A quarter-turn latch holds an aircraft door shut against its foam seal. This part sits on the latch's 8 mm square spindle inside the door, hooks behind a keeper on the cabin, and gives the people inside a handle. Measured from the spindle's axis and the door's inner face, the keeper lies 42 to 64 mm towards the door's edge, and its holding face is 12.2 mm inboard. The keeper's near edge is bevelled, so that face runs only from 48.6 to 64 mm. In the opposite direction, a rib 6 mm thick crosses the door 70 mm from the axis and stands 30 mm deep. The handle must swing 90° over the rib, leave room for fingers, and take about 75 N at its end. Make 400 a year, two for each aircraft.

Hook and handle are one strip, so no joint can work loose. I cut it by laser from 6 mm stainless 304, 28 mm wide, and bend it twice. The steel resists wear on the keeper and needs no paint.

The short end reaches 62 mm and overlaps the keeper by 20 mm, 12 mm of it flat on the holding face, with its face at the keeper's 12.2 mm. The handle is 200 mm long. Between 26 and 66 mm from the axis it steps 45 mm away from the door. It then stands 57 mm off, which leaves room for fingers while the door is latched, and keeps the steel at least 17 mm from the rib through the whole swing. The hand crosses the rib too, some 55 to 70° into the swing, and a finger needs about 25 mm there. The handle passes 27 mm over the rib; a step of 30 mm would leave only 12 mm and trap the fingers.

At 75 N the spindle sees 15 N m. Pressure in the 8.2 mm square hole peaks near 3 × 15,000 / (8² × 6) = 117 MPa, which 304 bears. The handle's end is rounded for the hand. The laser leaves the strip's edges sharp, and a hand pulls on them with 75 N, so they are rounded to 1 mm all round before the strip is bent.

CAD program (CadQuery, mm):

```python
"""Latch cam."""

import math
import cadquery as cq

SKIN = 1.2
PLATE = 2
SEAL = 3
KEEPER = (22, 8, 54)
CAM = 6
CAM_Z = -PLATE - SEAL - SKIN - KEEPER[1]
LEVER, LEVER_CRANK = 200, (-26, -66, 45)  # the inside handle, and between where and how far it steps off the door
LEVER_EDGE = 1  # rounding of the strip's edges


def make_latch_cam():
    """One end goes behind the keeper; the other is the inside handle, which stands 57 off the door and takes about 75 N.

    The origin is on the spindle's axis at the door's outer face, 2 outside its inner face; x points to the door's edge, z out of the cabin.
    """
    start, end, off = LEVER_CRANK
    shift = CAM * math.tan(math.atan2(off, start - end) / 2)  # between the corners of the strip's two sides
    near = cq.selectors.NearestToPointSelector
    part = (
        cq.Workplane("XZ")
        .polyline([
            (62, CAM_Z),
            (start, CAM_Z),
            (end, CAM_Z - off),
            (-LEVER, CAM_Z - off),
            (-LEVER, CAM_Z - off - CAM),
            (end + shift, CAM_Z - off - CAM),
            (start + shift, CAM_Z - CAM),
            (62, CAM_Z - CAM),
        ])
        .close()
        .extrude(14, both=True)
    )
    # outsides and insides of the two bends
    part = part.edges(near((start, 0, CAM_Z)) + near((end + shift, 0, CAM_Z - off - CAM))).fillet(3 * CAM)
    part = part.edges(near((end, 0, CAM_Z - off)) + near((start + shift, 0, CAM_Z - CAM))).fillet(2 * CAM)
    part = part.edges("|Z").fillet(13)
    part = part.edges("|X").fillet(LEVER_EDGE)  # runs on from the straight edges, round bends and ends
    spindle = cq.Workplane("XY", origin=(0, 0, CAM_Z)).rect(8.2, 8.2).extrude(-CAM)
    return part.cut(spindle)


result = make_latch_cam()
```
